The front end of a tractor's long plastic flank panel needs holding to a steel hoop. One piece is wanted for each side, 300 a year. Sizes are out from the tractor's middle, then up from the ground.

- Hoop: its 30 mm square upright is centred 390 mm out. Its front face takes M6 screws at heights of 1,290 and 1,350 mm. The upright runs straight on to 1,425 mm, then bends inward.
- Flank: a 5 mm ASA skin. Its inner face passes through about 438/1,440, 430/1,480, 417/1,520 and 388/1,566 mm; take the exact curve from its surface.
- A steel side plate stands 405 mm out, up to a height of 1,400 mm.
- In the sun the flank grows, and here it moves up to 3 mm fore and aft against the hoop. Neither may crack.
- It carries its share of the panel's weight and a push by hand.

Stiff along the skin but soft fore and aft: that is a flat plate standing across the tractor. I cut it from 4 mm ASA, the flank's own plastic, so that it can be solvent-welded to the skin and grows with it.

The foot is a strip from 376 to 404 mm out, 1 mm clear of the side plate, with two 6.6 mm holes for the hoop's screws. Above the side plate, at 1,405 mm, it widens to meet the skin and follows it from 1,428 to 1,566 mm with 0.1 mm for the cement at the plate's front edge. The skin flares rearward, so the gap grows to about 0.5 mm at the back edge; cement thickened with dissolved ASA must fill it.

The plate stands 4 mm in front of the hoop, on a steel spacer 12 mm across at each screw, so that it can bend both ways. Between the upper spacer and the skin 72 mm is free. A 3 mm shift either way makes about 3 × 2,300 × 4 × 3/72² = 16 MPa, which ASA bears, and aft 1 mm stays clear of the hoop.

Flat on the hoop it wouldn't be free aft: only the 33 mm from the hoop's outer side to the skin could bend. The same sum gives 76 MPa there, and still 38 MPa if the plate tilts on the hoop's edge. ASA yields at about 45 MPa, so such a plate could crack. I ask the hoop's designer for the spacers, 4 mm thick and glued on round the screw holes, and for screws 4 mm longer than a plate flat on the hoop would take. A steel plate would load the cemented joint far harder. A router cuts the curve without a tool of its own; a laser would melt the edge that is cemented and drive hydrogen cyanide out of the ASA.

The model, in CadQuery:

```python
"""Nose former."""

import cadquery as cq

DEEP_SKIN = 5
SEAM_X = 376
WAIST_Z = 1370
HOOD_ROWS = [(-110, 1418, 396), (135, 1498, 412), (340, 1549, 434), (570, 1594, 455), (820, 1631, 470), (1080, 1657, 481), (1350, 1669, 488),
             (1650, 1660, 491), (1950, 1632, 490), (2280, 1584, 480), (2550, 1534, 458), (2780, 1484, 430)]
TUBE = 30
CAGE_X = 390
CAGE_OUT = CAGE_X + TUBE / 2
HOOP_Y = 520
FORMER_T = 4
SPACER_T = 4  # between hoop and plate, so that the plate can bend both ways

CLEAR = {3: 3.4, 4: 4.5, 4.8: 5.5, 5: 5.5, 6: 6.6, 8: 9, 10: 11, 12: 13.5, 16: 17.5, 20: 22}


def flank_section(y, seam, side, inset):
    """From inside the seam, over the shoulder and down the side."""
    out, drop = side - SEAM_X, seam - WAIST_Z
    shoulder = [(-0.3, 0.045), (0, 0), (0.45, -0.17), (0.8, -0.48), (1, -1)]
    points = [cq.Vector(SEAM_X + u * max(out, 60 * (u < 0)), y, seam + v * drop) for u, v in shoulder]
    points += [cq.Vector(side + 2, y, WAIST_Z - 60), cq.Vector(side + 2, y, WAIST_Z - 130)]
    line = cq.Edge.makeSpline(points)
    inward = [line.tangentAt(k / 10).cross(cq.Vector(0, -inset, 0)) for k in range(11)]
    curve = cq.Edge.makeSpline([line.positionAt(k / 10) + inward[k] for k in range(11)], parameters=list(range(11)))
    top, foot, back = curve.startPoint(), curve.endPoint(), SEAM_X - 60
    corners = [foot, cq.Vector(foot.x, y, 880), cq.Vector(back, y, 880), cq.Vector(back, y, top.z + 5), top]
    return cq.Wire.assembleEdges([curve, *(cq.Edge.makeLine(a, b) for a, b in zip(corners, corners[1:]))])


FORMER_Z = (1290, 1350)

y, inner = HOOP_Y - TUBE / 2 - SPACER_T, CAGE_X - 14
foot = 1428
top = 1566
flank = cq.Solid.makeLoft([flank_section(*row, DEEP_SKIN) for row in HOOD_ROWS])


def inside(z):
    """The furthest x that stays inside the skin over the thickness of the plate."""
    reach = []
    for t in (0, FORMER_T):
        ray = cq.Edge.makeLine(cq.Vector(600, y - t, z), cq.Vector(SEAM_X - 50, y - t, z))
        reach.append(max(v.X for v in ray.intersect(flank).Vertices()))
    return min(reach) - 0.1


curve = [(inside(z), z) for z in (foot + (top - foot) * k / 12 for k in range(13))]

result = (
    cq.Workplane("XY")
    .spline(curve)
    .lineTo(inner, top)
    .lineTo(inner, FORMER_Z[0] - 16)
    .lineTo(CAGE_OUT - 1, FORMER_Z[0] - 16)
    .lineTo(CAGE_OUT - 1, 1405)
    .close()
    .pushPoints([(CAGE_X, z) for z in FORMER_Z])
    .circle(CLEAR[6] / 2)
    .extrude(FORMER_T)
)
```
